- Hangs a gearmotor in a base plate, so that it can be slid to tension a toothed belt and then locked.
- Datum: the gearmotor's axis, at its mounting face; x toward the driven pulley.
- Gearmotor: 60 mm square flange, spigot 50, four M5 threads on a 70 circle at 45 degrees. Its face is level with the base plate's underside.
- Base plate: M6 threads at (±22, ±48) with the belt at its nominal length. 5 mm of travel either way is needed.
- The belt pulls along x with up to 600 N, tension included.
- The pulley's hub begins 7 mm below the face. Pillars limit the room to y ±72, and a wall stands at x −45.
- 150 a year, used indoors.

With 7 mm down to the pulley there is no room for a bracket, so this is a flat plate, 6 mm thick, bridging from gearmotor to base. The pulley's hub stays 1 mm clear.

The gearmotor centres in a 50.4 hole. Four slots, 18 long and 6.6 wide for M6 screws, give at least 5.7 mm of travel each way.

Friction locks it. Four M6 screws at about 6 kN each hold 3.6 kN at a friction of 0.15, six times the belt's pull.

At 74 x 124 the plate keeps 6 mm of steel beyond the slots' ends and more than 10 mm at its long ends. Slid fully away from the driven pulley it still clears the wall by 2 mm. Nothing here needs a machined fit, so it is laser-cut from S235, drilled, tumbled and zinc plated.

CAD program (CadQuery, mm):

```python
"""Motor plate. Its underside lies on z = 0, so the gearmotor's mounting face, the brief's datum, is at z = 6."""

import cadquery as cq

MOTOR_PLATE_T = 6
TENSION_SCREWS = [(x, y) for x in (-22, 22) for y in (-48, 48)]
GEARBOX_PCD = 70
CLEAR = {3: 3.4, 4: 4.5, 5: 5.5, 6: 6.6, 8: 9}


plate = (
    cq.Workplane("XY")
    .rect(74, 124)
    .extrude(MOTOR_PLATE_T)
    .edges("|Z")
    .fillet(8)
    .faces(">Z")
    .workplane(origin=(0, 0, MOTOR_PLATE_T))
    .hole(50.4)  # standard 60 mm gearbox flange
    .polarArray(GEARBOX_PCD / 2, 45, 360, 4)
    .hole(CLEAR[5])
    .pushPoints(TENSION_SCREWS)
    .slot2D(18, CLEAR[6])
    .cutThruAll()
)

result = plate
```
